- Moves water through a small underwater cleaning robot: about 1.15 L/s against 0.047 bar, upward along its axis.
- Drive: 4,000 rpm, anticlockwise seen from above, 0.03 N m; the coupling slips at 0.06.
- Datum: the rotor's shoulder that it stands on.
- Rotor: a stem 8.4 mm in diameter with two flats 6.8 apart, 11 long, slightly tapered.
- Shroud: bore 44 mm at its narrowest beside the blades. Fixed vanes begin 11.5 above the shoulder. The rotor can move sideways by 0.13.
- Water: 5 to 40 °C, chlorinated, mostly filtered to 0.1 mm.
- 30,000 a year.

Flow and speed set the pitch. With 43 mm across the tips, a 20 mm hub and 24 mm of pitch, the blades would carry 24 mm x 4,000 / 60 x 1,138 mm² = 1.8 L/s without slip. The duty is 63 % of that, to be confirmed on the bench. The tips clear the shroud by at least 0.5 mm, more than the rotor can wander.

Three blades about 13 mm in chord leave open gaps between them, so the mould opens straight along the axis without side cores. Each blade is flat on its pressing face and arched beneath, about 2 mm thick at the hub and 1.4 at the tip.

Polypropylene takes up almost no water and stands chlorine; 30 % glass keeps the blades' shape. The hub is 10 mm high, 1.5 short of the vanes. It is cored from above to walls of 1.8 mm, which draft thins to 1.5 at the outer rim and the stem's flats thicken to 2.6, and grips the stem with a light press. Thrust, about 0.0047 x 1,138 = 5 N, pushes it onto the shoulder.

CAD program (build123d, mm):

```python
"""Propeller. z is its axis and points with the flow; the rotor's shoulder lies at z = 52."""

import math
from build123d import *

CUT = Mode.SUBTRACT
UP = (0, 0, 1)
DRAFT = 0.7
SWEEP = -1  # as a corner's radius: as round as its neighbours allow


def pad(x0, x1, y0, y1, r=0):
    return [(x0, y0, r), (x1, y0, r), (x1, y1, r), (x0, y1, r)]


PROP_Z, PROP_R, PROP_HUB_R, PROP_BLADES, PROP_PITCH = (52, 62), 21.5, 10, 3, 24


def slope(angle):
    return math.tan(math.radians(angle))


def outline(points, grow=0.0, z=0.0):
    """A closed wire through (x, y) or (x, y, corner radius), grown all round."""
    at = [Vector(p[0], p[1], z) for p in points]
    hand = math.copysign(1, sum(a.X * b.Y - b.X * a.Y for a, b in zip(at, at[1:] + at[:1])))
    corners = []
    for k, point in enumerate(points):
        before, after = at[k] - at[k - 1], at[(k + 1) % len(at)] - at[k]
        a, b = before.normalized(), after.normalized()
        turn = math.atan2(a.cross(b).Z, a.dot(b))
        out = (Vector(a.Y, -a.X) + Vector(b.Y, -b.X)).normalized() * hand
        tip, half, convex = at[k] + out * (grow / math.cos(turn / 2)), math.tan(abs(turn) / 2), math.copysign(1, turn * hand)
        r = point[2] if len(point) > 2 else 0
        r = 0.48 * min(before.length, after.length) / half if r == SWEEP else r
        r = max(r + grow * convex, 0.3) if r else 0
        corners.append((tip - a * r * half, tip - out * (convex * r * (1 / math.cos(turn / 2) - 1)), tip + b * r * half, r))
    edges = []
    for (start, middle, end, r), following in zip(corners, corners[1:] + corners[:1]):
        edges += [Edge.make_three_point_arc(start, middle, end)] if r else []
        edges.append(Edge.make_line(end, following[0]))
    return Wire(edges)


def slab(points, z0, z1, draft=DRAFT, grow=0.0, on=Plane.XY):
    """That outline drawn from z0 to z1; it narrows on the way by the draft."""
    if not draft:
        return Solid.extrude(on * Face(outline(points, grow, z0)), on.z_dir * (z1 - z0))
    return Solid.make_loft([on * outline(points, grow, z0), on * outline(points, grow - abs(z1 - z0) * slope(draft), z1)], ruled=True)


def peg(at, d, length, way=UP, draft=DRAFT):
    """A boss, or the core pin of a hole: d across at its root."""
    root = Plane(at, z_dir=way)
    return Solid.make_cone(d / 2, d / 2 - length * slope(draft), length, root) if draft else Solid.make_cylinder(d / 2, length, root)


def turned(points, grow=0.0):
    """A section in (radius, z) turned about z."""
    return Solid.revolve(Plane.XZ * Face(outline(points, grow)), 360, Axis.Z)


def around(shape, count, start=0.0):
    return [shape.rotate(Axis.Z, start + 360 * k / count) for k in range(count)]


ARM_VIEW = Plane((0, 0, 0), x_dir=(0, 1, 0), z_dir=(1, 0, 0))  # the front view, as (y, z)


def rotor_stem(z0, z1, grow=0.0):
    return peg((0, 0, z0), 8.4 + 2 * grow, z1 - z0, UP, 0.55).intersect(slab(pad(-3.4, 3.4, -6, 6), z0, z1, 0.55, grow)).solid()


BLADE, BLADE_EDGE = [(7.5, 6.2, 2.1), (15, 6.7, 1.7), (PROP_R + 0.5, 7, 1.4)], 0.7  # radius, half chord, thickness along the shaft


def blade_z(r, y):
    """The height of a blade's chord."""
    return sum(PROP_Z) / 2 - PROP_PITCH * y / (2 * math.pi * r)


def under_blade():
    low = PROP_Z[0] - 1
    return Solid.make_loft([ARM_VIEW * outline([(0.05 - c, low), (0.05 - c, blade_z(r, -c)), (c - 0.05, blade_z(r, c)), (c - 0.05, low)], z=r) for r, c, t in BLADE])


def blade_section(r, c, t):
    """Flat on top, where it presses, and an arc beneath."""
    at = lambda y, drop: ARM_VIEW.from_local_coords((y, blade_z(r, y) + BLADE_EDGE / 2 - drop, r))
    corners = [at(-c, BLADE_EDGE), at(-c, 0), at(c, 0), at(c, BLADE_EDGE)]
    return Wire([*(Edge.make_line(a, b) for a, b in zip(corners, corners[1:])), Edge.make_three_point_arc(corners[-1], at(0, t), corners[0])])


low, top = PROP_Z
with BuildPart() as propeller:
    blade = Solid.make_loft([blade_section(*section) for section in BLADE])
    add(around(blade.intersect(peg((0, 0, 0), 2 * PROP_R, 90, UP, 0).rotate(Axis.Z, 180)).solid(), PROP_BLADES))
    add([peg((0, 0, low), 2 * PROP_HUB_R, top - low), *around(peg((0, 0, low), 2 * PROP_HUB_R + 0.05, top - low, UP, -DRAFT).intersect(under_blade()).solid(), PROP_BLADES)])
    add([rotor_stem(low, top + 1, -0.05), turned([(6, low + 1.8), (PROP_HUB_R - 1.8, low + 1.8), (PROP_HUB_R - 1.65, top + 1), (5.85, top + 1)])], mode=CUT)

result = propeller.part
```
